Four of these hold the upper platform of a small teaching robot 40 mm above the lower one. Both platforms are 3 mm thick, with a 2.7 mm hole on the post's axis, and an M2.5 × 8 pan-head screw comes through each from outside. Students take the upper platform off again and again, so the threads must last, and it must be possible to stop the post from turning while a screw is tightened.

The nearest other opening in the platform begins 2.9 mm from the axis; stay inside that. A 10 cm drop puts at most 60 N along each post. It is used indoors, in dry rooms. We need 8,000 a year.

The screw leaves 8 − 3 = 5 mm of thread beyond the platform. I tap each end M2.5 for 7 mm and drill to 9 mm, so the screw clamps before it runs out of thread.

Hexagon brass bar, 4 mm across flats, gives a spanner its grip without any milling, and free-cutting brass taps cleanly. Its corners reach 2.3 mm from the axis, inside the 2.9 mm allowed. The wall over the thread is 0.75 mm at the flats. With 9 mm² left there, 60 N makes only 7 MPa.

The bar is sawn, then each end is faced, drilled and tapped with the same program, since both ends are alike. Facing sets the 40 mm length, which keeps the platforms parallel. A 0.1 mm chamfer starts each thread.

The model, in FreeCAD:

```python
"""Post."""

from math import cos, radians, sin, tan

import FreeCAD as App
import Part
from FreeCAD import Vector

POST_AF = 4
POST_L = 40
POST_THREAD_L, POST_DRILL_L = 7, 9
M25 = 2.5
M25_PITCH = 0.45
DRILL_POINT = 118
EDGE = 0.1


thread_r, drill_r = M25 / 2, (M25 - M25_PITCH) / 2
point = drill_r / tan(radians(DRILL_POINT / 2))
tapped_hole = Part.makeCone(thread_r + EDGE, thread_r, EDGE).multiFuse([
    Part.makeCylinder(thread_r, POST_THREAD_L - EDGE, Vector(0, 0, EDGE)),
    Part.makeCylinder(drill_r, POST_DRILL_L - POST_THREAD_L, Vector(0, 0, POST_THREAD_L)),
    Part.makeCone(drill_r, 0, point, Vector(0, 0, POST_DRILL_L)),
]).removeSplitter()

corner_r = POST_AF / 2 / cos(radians(30))
corners = [Vector(corner_r * cos(radians(60 * i)), corner_r * sin(radians(60 * i)), 0) for i in range(6)]
hexagon = Part.Face(Part.makePolygon(corners + corners[:1]))
post = hexagon.extrude(Vector(0, 0, POST_L))
post = post.cut(tapped_hole)
post = post.cut(tapped_hole.mirror(Vector(0, 0, POST_L / 2), Vector(0, 0, 1)))

result = post
Part.show(result)
```
